The plastic ring round a mobile robot's base is screwed down along its top. Near the rear ends of its front half, the wall also needs tying to the steel deck, one point on each side.

What the part meets, measured from the line where its outer face reaches the deck:
- The deck is flat and has one M4 thread, 16 mm inboard.
- The ring's wall is 3 mm thick and leans inboard by about 1.4 degrees as it rises.
- Two M3 countersunk screws, 8 mm long, come through the wall 14 and 60 mm up its slope.
- Trolleys knock the ring; allow 40 N at the upper screw, inward.
- The same piece should serve left and right. That makes 4,000 a year.

Two screws through a leaning wall and one into a level deck suggest a plain angle. It is laser-cut from 3 mm DC01 and bent once, then tumbled and zinc plated.

The upright leans by the wall's own 1.4 degrees, so the screws pull the plastic flat instead of bending it. It is 68 mm long and ends 8 mm beyond the middle of the upper thread. Both M3 threads are cut straight into the sheet: 3 mm is one full thread diameter, and no nuts have to be held behind the wall.

The weakest section is at the foot's hole, where 11.5 of its 16 mm are left: 11.5 x 3² / 6 = 17 mm³. A 40 N knock, 60 mm above the deck, gives 2,400 N·mm, or about 140 MPa there. That leaves little reserve, but the screws along the ring's top share the load.

The foot is 24 mm long with a 4.5 mm hole for the deck screw. The piece is symmetrical about its middle, so one part fits both sides.

The model, in OpenSCAD:

```openscad
// Ring bracket.

$fn = 96;

SHEET = 3;  // all steel brackets: one diameter of M3 thread; their inside bend radius is the same
CLEAR = 4.5;  // M4
ANGLE = [16, 68, 24];  // width, height, foot
ANGLE_HOLES = [14, 60];
ANGLE_BOLT = 16;
RING_LEAN = 1.4271;  // degrees

function polar(radius, degrees) = radius * [cos(degrees), sin(degrees)];

function arc(centre, radius, start, end, steps = 24) =
    [for (i = [0:steps]) centre + polar(radius, start + (end - start) * i / steps)];

// A plain round through the origin, along z.
module pin(diameter, depth) {
    cylinder(d = diameter, h = 2 * depth, center = true);
}

module angle_holes(lean = 0) {
    rotate([-lean, 0, 0])
        for (z = ANGLE_HOLES)
            translate([0, 0, z])
                rotate([90, 0, 0])
                    pin(3, 4);
}

// An L on z = 0: its upright faces -y at y = 0 and leans back by lean; its foot runs to +y.
module angle(width, height, foot, lean = 0) {
    top = polar(height, 90 - lean);
    bend = [2 * SHEET / tan((90 - lean) / 2), 2 * SHEET];  // centre of both bend radii

    rotate([90, 0, 90])
        linear_extrude(width, center = true)
            polygon(concat(
                [top],
                arc(bend, 2 * SHEET, 180 - lean, 270),
                [[foot, 0], [foot, SHEET]],
                arc(bend, SHEET, 270, 180 - lean),
                [top + polar(SHEET, -lean)]
            ));
}

difference() {
    angle(ANGLE[0], ANGLE[1], ANGLE[2], RING_LEAN);
    angle_holes(RING_LEAN);
    translate([0, ANGLE_BOLT, 0])
        pin(CLEAR, 4);
}
```
